Background: a pack of ten thin clamp discs is screwed to the end of a shaft's hub. The last disc is only 0.5 mm thick, and screw heads may not bear on it directly.

Requirements for the piece between the heads and the disc:

- Spread the pull of twelve M6 screws, 12.5 kN each, over the discs' hub zone, which ends at 80 mm diameter. The discs must be free to bend outside it.
- The screws stand on a 67.5 mm circle, at every 22.5 degrees except 0, 90, 180 and 270; their heads are 10 mm wide and 6 mm high.
- The shaft passes through with 54.97 mm diameter.
- A piston comes within 10.4 mm of the disc's face, so ring and heads together must stay below that.
- It runs in oil.
- 600 are needed each year.

The seat pressure settles the material. A 10 mm head over a 6.6 mm hole bears on 44 mm², so 12.5 kN gives about 280 MPa. That is above the 235 MPa at which plain mild steel yields, so the ring is hardened spring steel, laser cut from sheet and deburred.

It is 2.5 mm thick, five times the disc, and carries the load across the gaps between screws. With the 6 mm heads it takes 8.5 mm, which leaves 1.9 mm to the piston.

The outside is 80 mm, equal to the hub zone, so it supports the disc up to the line where bending may begin and no further. The bore of 55.2 mm slides over the shaft with 0.23 mm to spare on the diameter. Both faces are plain, so either side can go down.

CAD program (CadQuery, mm):

```python
"""Rotor ring."""

import math
import cadquery as cq


def polar(r, angles):
    return [(r * math.cos(math.radians(a)), r * math.sin(math.radians(a))) for a in angles]


PACK_RING = 2.5
ROTOR_DISC = (130, 55.2)
ROTOR_HUB = 80
CORNERS = range(45, 360, 90)
ROTOR_HOLES = polar(33.75, [a + b for a in CORNERS for b in (-22.5, 0, 22.5)])
ROTOR_HOLE_D = 6.6


result = (
    cq.Workplane("XY")
    .circle(ROTOR_HUB / 2)
    .circle(ROTOR_DISC[1] / 2)
    .extrude(PACK_RING)
    .faces(">Z")
    .workplane(origin=(0, 0, PACK_RING))
    .pushPoints(ROTOR_HOLES)
    .hole(ROTOR_HOLE_D)
)
```
